This is the lower half of a 10 kV transformer coil for 33.3 A, at 15.4 V a turn. Take heights from the gap between the halves and positions from the coil's axis. The upper half has 329 turns; together they must offer 618 to 682 turns in steps of 16, through three taps on each half. Eight upright combs carry the wire from radius 214 mm, and the radius may reach 260 mm. The half begins at −4 mm; earthed steel needs 120 mm of air. The clamps' top is at −426 mm; the core's yoke comes up to −381.5 mm, under an insulating sheet 3 mm thick, and is 47 mm from the sheet's front and rear edges. Beside the limbs the sheet stops and the yoke lies bare, up to 141 mm from the axis; there an insulating cylinder of radius 193 to 198 mm stands between it and the coil, and ends at −366.5 mm. The taps end in 6.5 mm sockets 12 mm deep, whose mouths lie 302 mm in front at height −21 mm, and −26.5, 15.5 and 57.5 mm to the right. The line end enters a like socket from below, 25 mm deep, with its mouth 275 mm right, 250 mm in front and at −269.5 mm. Class H; 600 a year.

With 329 turns above, this half needs 353 to reach 682. Discs keep neighbouring turns within 400 V and let air pass over both faces. Thirty discs, 6.2 high with gaps of 4, fill radii 214 to 254 and end at −306, which keeps the 120 to the clamps. The yoke is only 75 below, but its sheet makes the way through air 72.5 down to the edge, 3 past it and 47 on to the steel: 122.5. Beside the limbs, where the sheet stops, the straight way would be only 105; the cylinder makes it 63 down to its foot, 5 under it and 54 on to the steel: 122.

The wire is wrapped copper strip, 5.6 x 2.65, at 2.25 A/mm². It is wound into the combs in one length, with crossovers inside and outside in turn, and then impregnated.

The four discs next to the gap hold eight turns each, wound on a filler that brings the outer turn out to 254 like the rest. A tap at every second disc therefore gives the step of 16.

Taps and line end are the same wire, brought out double from the outer turn and pressed round to 6.4 for the sockets. So no joint lies inside a disc, where it would be hot and out of reach. The line end leaves 30 degrees to the right and turns up at a radius of 12.

The model, in CadQuery:

```python
"""Lower HV winding."""

from math import atan2, cos, degrees, radians, sin
import cadquery as cq

PITCH = 550
HV_R = (214, 254)
HV_WIRE = (5.6, 2.65)
DISC_H, DISC_GAP, BREAK_GAP = 6.2, 4, 8  # a disc is the plain room of its round-edged wire
DISC_PITCH = DISC_H + DISC_GAP
DISCS = {1: 28, -1: 30}  # above and below the break
BREAK_Z = 676.5  # the gap's height above the floor; it balances the ampere-turns against the low-voltage coil inside this one: the axial force of a fault stays under 7 kN on every tap
CROSSOVER_L, CROSSOVER_ANGLE, TAPPED_CROSSOVER_ANGLE, TAP_WRAP_ANGLE = 66, 5.5, -37, 9.5
INNER_CROSSOVER_L = 20
WRAP_T = 0.75
TAPS, TAPPED_DISCS = 3, 4  # of each half
TAIL_BORE, TAIL_SOCKET, BRAZE_GAP = 6.5, 25, 0.05  # the ends of the winding are brazed in such sockets
TAIL_D = TAIL_BORE - 2 * BRAZE_GAP  # a tail or tap is the winding's own wire, doubled: its 29.7 mm2 are pressed round in a die of 32.2 for the socket, and drawn so all along
TAIL_LIFT = 0.25  # off the middle of its disc and away from the break, where a shelf carries the board with the taps' sockets
TAIL_R, TAIL_ROOT_R, TAIL_KNEE_R = 8, HV_R[1] - HV_WIRE[1], HV_R[1] + 10  # its bends; it leaves the outer turn, and first bends
END_TAIL_R = 12
END_KNEE_R = 315
SHORT_TAIL_ANGLE = 30
LINK_Y, LINK_END_Z = -250, 407  # the line end's socket: the place of its axis, and the height of its mouth
TAP_BOARD_Y = -315
TAP_X, TAP_PITCH, TAP_ROW = 5, 42, 21
TAP_COLLAR_L = 16
TAP_SOCKET = 12
TAP_KNEE_Y = -291
TAP_KEY_DEPTH = 3
TAP_STUD_Y = TAP_BOARD_Y - TAP_KEY_DEPTH


def polar(r, angle):
    """A point round a limb; angles run from the front toward +x."""
    return r * sin(radians(angle)), -r * cos(radians(angle))


def disc_z(half, k):
    """Middle of the k-th disc from the break, in the upper (1) or lower (-1) half."""
    return BREAK_Z + half * (BREAK_GAP / 2 + DISC_H / 2 + k * DISC_PITCH)


def wraps(half):
    """Angle, height and rise of each taped length of wire: the outer crossovers, those of the tapped discs in the next bay, and the turn that leads to the last tap."""
    return [*((TAPPED_CROSSOVER_ANGLE if k < TAPPED_DISCS else CROSSOVER_ANGLE, disc_z(half, k + 0.5), DISC_PITCH) for k in range(1, DISCS[half] - 1, 2)),
            (half * TAP_WRAP_ANGLE, disc_z(half, TAPPED_DISCS), 0)]


def turned(angle):
    return cq.Location((0, 0, 0), (0, 0, 1), angle)


def wrap_place(angle, z, rise):
    tilt = -degrees(atan2(rise, CROSSOVER_L))
    return turned(angle) * cq.Location((0, WRAP_T + HV_WIRE[1] / 2 - HV_R[1], z), (0, 1, 0), tilt)


def tap_root(half, n):
    """Where the n-th tap leaves the outer turn of its disc: x, z"""
    return -half * TAP_PITCH / 4, disc_z(half, 2 * n) + half * TAIL_LIFT


def tap_stud(half, n):
    return tap_root(half, n)[0] + TAP_X + (n - 1) * TAP_PITCH, BREAK_Z + half * TAP_ROW


def tap_loop(half, n):
    """A tap's way, cranked from its disc to the socket of its stud"""
    (root_x, root_z), (x, z) = tap_root(half, n), tap_stud(half, n)
    return [(root_x, -TAIL_ROOT_R, root_z), (root_x, -TAIL_KNEE_R, root_z), (x, TAP_KNEE_Y, z), (x, TAP_STUD_Y + TAP_COLLAR_L - TAP_SOCKET, z)]


def bent_rod(points, d, radius):
    """Rod through the corner points, bent at one radius."""
    corners = [cq.Vector(*p) for p in points]
    path = cq.Wire.makePolygon(corners).fillet(radius)
    start = cq.Plane(origin=corners[0], normal=corners[1] - corners[0])
    return cq.Workplane(start).circle(d / 2).sweep(path)


END_Z = disc_z(-1, DISCS[-1] - 1) - TAIL_LIFT


def short_tail(root=TAIL_ROOT_R, socket=TAIL_SOCKET):
    """From the outer turn of the bottom disc into the socket on its right."""
    return [*((*polar(r, SHORT_TAIL_ANGLE), END_Z) for r in (root, END_KNEE_R)), *((PITCH / 2, LINK_Y, z) for z in (END_Z, LINK_END_Z + socket))]


half = -1
tail = short_tail()
bend = END_TAIL_R

inner, outer = HV_R
high, thick = HV_WIRE

# discs
part = (
    cq.Workplane("YZ")
    .pushPoints([((inner + outer) / 2, disc_z(half, k) - BREAK_Z) for k in range(DISCS[half])])
    .rect(outer - inner, DISC_H)
    .revolve(360, (0, 0), (0, 1))
)

# room for the taped lengths
for climb in (0, DISC_PITCH):
    places = [turned(angle) * cq.Location((0, -outer, z - BREAK_Z)) for angle, z, rise in wraps(half) if rise == climb]
    part = part.cut(
        cq.Workplane("XY")
        .pushPoints(places)
        .box(CROSSOVER_L, 2 * (thick + 2 * WRAP_T), DISC_PITCH + climb, combine=False)
    )

# taped lengths of wire
part = part.union(
    cq.Workplane("XY")
    .pushPoints([wrap_place(angle, z - BREAK_Z, rise) for angle, z, rise in wraps(half)])
    .box(CROSSOVER_L + thick, thick, high, combine=False)
)

# inner crossovers
part = part.union(
    cq.Workplane("XY")
    .pushPoints([(0, -inner - thick, disc_z(half, k + 0.5) - BREAK_Z) for k in range(0, DISCS[half], 2)])
    .box(INNER_CROSSOVER_L, thick, DISC_PITCH, combine=False)
)

# tail and taps
for rod in [bent_rod(tail, TAIL_D, bend), *(bent_rod(tap_loop(half, n), TAIL_D, TAIL_R) for n in range(TAPS))]:
    part = part.union(rod.translate((0, 0, -BREAK_Z)))

result = part
```
